This toothed wheel drives a toy's legs through a slipping clutch. Below it, from z = 0, an acetal gear raises six radial dogs, 1 mm high with 40° flanks, between radii 4.2 and 7 mm. That gear's sleeve, 4.45 mm across and slightly tapered, runs up through the middle. A spring, 8 mm outside with 0.8 mm wire, presses down at z 4.5 with 12 N, rising to 15 N as the wheel lifts. The driving pinion has 10 teeth of module 0.5, shifted by +0.4, 16.5 mm away, from z 2.3 to 7.7. Above z 7.7 another gear comes within 4.7 mm of the axis. The reduction is 5.6 to 1, and slip should start between 0.1 and 0.17 N m, in grease. 50,000 a year.

The wheel has to ride over acetal dogs many times, so I mould it in nylon: two different plastics wear less on each other.

Ratio and spacing give 56 teeth, shifted by −0.4 to suit the pinion. They lie at z 3 to 6. A slip lifts them 1 mm, still inside the pinion's width and 0.7 mm below the gear above.

A ring under the web, from radius 4.6 to 6.8 mm, carries the six matching grooves. At its mean radius, with friction of 0.15, slip needs 15 N x 5.7 mm x tan 48.5° = 97 N mm, and rubbing at the spring adds a little. That is the low end of the range.

The top is dished to a 1.5 mm web, where the spring sits. A 6.2 mm hub centres the spring's 6.4 mm inside and lengthens the bore, which is 4.57 mm, so the wheel lifts without cocking.

CAD program (CadQuery, mm):

```python
"""Clutch wheel. The face that the dogs rise from, z = 0 in the brief, is at z = -5.5 here; up is the same."""

import math
import cadquery as cq

MODULE, BACKLASH, SHIFT = 0.5, 0.08, 0.4
CLUTCH_TEETH = 56
ROW_Z = -9
ROW_WIDTH = 3.5
CLUTCH_Z = -2.5
CLUTCH_WIDTH = 3
SLEEVE_D = 4.45
DOGS, DOG_H, DOG_CREST, DOG_FLANK = 6, 1, 0.3, 40
CLUTCH_SEAT_Z = -1


def polar(radius, angle):
    return radius * math.cos(math.radians(angle)), radius * math.sin(math.radians(angle))


def teeth(plane, count, shift=0.0):
    """Involute teeth of 20 degrees, the first on +x."""
    pitch, pressure = MODULE * count / 2, math.radians(20)
    base, root, tip = pitch * math.cos(pressure), pitch - MODULE * (1.25 - shift), pitch + MODULE * (1 + shift)
    middle = root * 0.6 + tip * 0.4

    def involute(r):
        a = math.acos(base / r)
        return math.tan(a) - a

    def half(r):
        thickness = MODULE * (math.pi / 2 + 2 * shift * math.tan(pressure)) - BACKLASH
        return math.degrees(thickness / (2 * pitch) + involute(pitch) - involute(r))

    def at(r, side, tooth):
        return polar(r, 360 * tooth / count + side * half(r))

    outline = plane.moveTo(*at(root, -1, 0))
    for k in range(count):
        if k > 0:
            outline = outline.lineTo(*at(root, -1, k))
        outline = (
            outline.threePointArc(at(middle, -1, k), at(tip, -1, k))
            .lineTo(*at(tip, 1, k))
            .threePointArc(at(middle, 1, k), at(root, 1, k))
        )
    return outline.close()


def dogs(play=0.0):
    """Ridges on the clutch gear's face; the wheel rides up over them when a leg is held."""
    face, crest = ROW_Z + ROW_WIDTH, DOG_CREST / 2 + play
    foot = crest + (DOG_H + play) / math.tan(math.radians(DOG_FLANK))
    ridge = (
        cq.Workplane("YZ")
        .workplane(offset=4.2 - 20 * play)
        .polyline([(-foot, face), (foot, face), (crest, face + DOG_H + play), (-crest, face + DOG_H + play)])
        .close()
        .extrude(2.8 + 40 * play)
    )
    ridges = ridge
    for k in range(1, DOGS):
        ridges = ridges.union(ridge.rotate((0, 0, 0), (0, 0, 1), 360 * k / DOGS))
    return ridges


face = ROW_Z + ROW_WIDTH
seat = (
    cq.Workplane("XY", origin=(0, 0, CLUTCH_SEAT_Z))
    .circle(MODULE * (CLUTCH_TEETH / 2 - 1.25 - SHIFT) - 1.6)
    .extrude(CLUTCH_WIDTH)
)
collar = cq.Workplane("XY", origin=(0, 0, face)).circle(6.8).circle(4.6).extrude(CLUTCH_Z - face)
hub = cq.Workplane("XY", origin=(0, 0, face + 1)).circle(3.1).extrude(6)
bore = cq.Workplane("XY").circle(SLEEVE_D / 2 + 0.06).extrude(15, both=True)

result = (
    teeth(cq.Workplane("XY", origin=(0, 0, CLUTCH_Z)), CLUTCH_TEETH, -SHIFT)
    .extrude(CLUTCH_WIDTH)
    .cut(seat)
    .union(collar)
    .union(hub)
    .cut(dogs(0.03))
    .cut(bore)
)
```
